Four of these make the square top frame of a testing machine's stand, 1,106 mm over its outer faces. A ground steel table lies on it. Positions are from the rail's middle and its centreline.

- Weight: the table and all it carries, about 400 kg over the four rails.
- Table screws: M8, 15 mm outboard of the centreline at ±250 and ±500 mm. They reach 8.7 mm below the table.
- Legs 60 mm square stand under the frame's corners.
- A cover panel on the outer face takes M5 screws at 0 and ±440 mm and M5 hanging studs at ±300 mm, all 29 mm below the table.
- An M5 earth lead goes to the inner face at 250 mm.
- The frame's top must be flat once it is joined, so that the table isn't bent.
- Dry indoor use; 80 a year.

Square tube, 60 mm to match the legs, is sawn from S235 stock and mitred at 45 degrees, which closes the frame's corners. Each rail is 1,106 mm long outside and 986 mm inside.

The load is small. With 100 kg spread over a 986 mm span, the tube sags less than 0.1 mm. The threads set the wall: welding distorts the frame, so 1 mm is milled off its top afterwards, and the M8 screws need enough metal left. An 8 mm wall leaves 7 mm, or more than five turns of thread.

The M5 holes for panel, studs and earth lead go through one 8 mm side wall each. All threads are cut after welding, when the rail's place is settled.

CAD program (CadQuery, mm):

```python
"""Top rail."""

import cadquery as cq

WELD_STOCK = 1  # cut from each seat after welding
TABLE_SCREWS = [(538, y) for y in (-500, -250, 250, 500)]
TUBE, STAND = 60, 1106
TOP_WALL, TOP_R = 8, 12  # thick for the table's screws
STAND_MID = (STAND - TUBE) / 2
PANEL_SCREW_X = (-440, 0, 440)
HANGER_X = (-300, 300)
BOND_AT = (430, 250)


def tube(length, wall, radius):
    """Square tube along y."""
    bore = TUBE - 2 * wall
    inside = cq.Workplane("XY").box(bore, length, bore).edges("|Y").fillet(radius - wall)
    return cq.Workplane("XY").box(TUBE, length, TUBE).edges("|Y").fillet(radius).cut(inside)


mitres = (
    cq.Workplane("XY")
    .polyline([(TUBE, -(STAND + TUBE) / 2), (TUBE, (STAND + TUBE) / 2), (-STAND_MID, 0)])
    .close()
    .extrude(TUBE, both=True)
)
weld_stock = cq.Workplane("XY", origin=(0, 0, TUBE / 2 - WELD_STOCK)).box(
    TUBE, STAND, WELD_STOCK, centered=(True, True, False)
)

rail = tube(STAND, TOP_WALL, TOP_R).intersect(mitres).cut(weld_stock)
rail = (
    rail.copyWorkplane(cq.Workplane("XY", origin=(-STAND_MID, 0, TUBE / 2)))
    .pushPoints(TABLE_SCREWS)
    .hole(8, TOP_R)
)
rail = (
    rail.copyWorkplane(cq.Workplane("YZ", origin=(TUBE / 2, 0, 0)))
    .pushPoints([(y, 0) for y in PANEL_SCREW_X + HANGER_X])
    .hole(5, TOP_WALL)
)
rail = (
    rail.copyWorkplane(cq.Workplane("ZY", origin=(-TUBE / 2, 0, 0)))
    .pushPoints([(0, BOND_AT[1])])
    .hole(5, TOP_WALL)
)

result = rail
```
